A slotted stay stops a control box's door when it is open. It is pinned at both ends, and each pin needs a lug: one on the door, one on the box. I'd like one shape for both, so 120 a year for 60 carts.

Datum: the pin, 5 mm in diameter. The stay is 14 mm wide and swings flat against the lug.

- **On the door:** the lug stands on edge on a flat sheet 25 mm from the pin.
- **On the box:** the lug lies flat under a narrow sheet rim. It can be joined there only over the strip between 13 and 25 mm from the pin.

If someone leans on the open door, the stay pulls with up to 700 N in the lug's plane. Both sheets are 1.5 mm thick.

Thin sheet is the weak neighbour here, so the lug spreads its pull over a long seam. Its base is 80 mm wide and 25 mm from the pin. It keeps that width for 12 mm, which is just the strip that lies under the box's rim. On the door the same base stands on edge. With 700 N sideways at the pin, bending at the base is only 700 x 25 / 3200 = 5.5 MPa.

From there it tapers to 14 mm, the stay's own width, and ends 7 mm beyond the pin. The hole is 5.3 mm, so the pin fits without forcing.

I cut it from 3 mm S235 by laser. Pressure between pin and hole is 700 / (5 x 3) = 47 MPa. The shape is symmetrical, so it can be welded either way up, and it is powder coated with the sheet it sits on.

The model, in FreeCAD:

```python
"""Stay lug. One stands on the door, one lies under the roof's rim; the origin lies on the pin."""

import FreeCAD as App
import Part
from FreeCAD import Vector

HINGE_HOLE = 5.3
STAY_T = 3
STAY_W = 14
STAY_LUG_W = 80
STAY_REACH = 25


def plate(points, thickness):
    """A plate with a closed outline; a third number rounds that corner."""
    corners = [Vector(p[0], p[1], 0) for p in points]
    solid = Part.Face(Part.makePolygon(corners + corners[:1])).extrude(Vector(0, 0, thickness))
    for x, y, radius in (p for p in points if len(p) == 3):
        middle = Vector(x, y, thickness / 2)
        solid = solid.makeFillet(radius, [e for e in solid.Edges if e.CenterOfMass.distanceToPoint(middle) < 0.001])
    return solid


side = [(STAY_LUG_W / 2, STAY_REACH), (STAY_LUG_W / 2, STAY_REACH - 12, 3), (STAY_W / 2, -STAY_W / 2, 5)]
lug = plate([(-x, *rest) for x, *rest in side] + side[::-1], STAY_T)
lug = lug.cut(Part.makeCylinder(HINGE_HOLE / 2, STAY_T))

result = lug
Part.show(result)
```
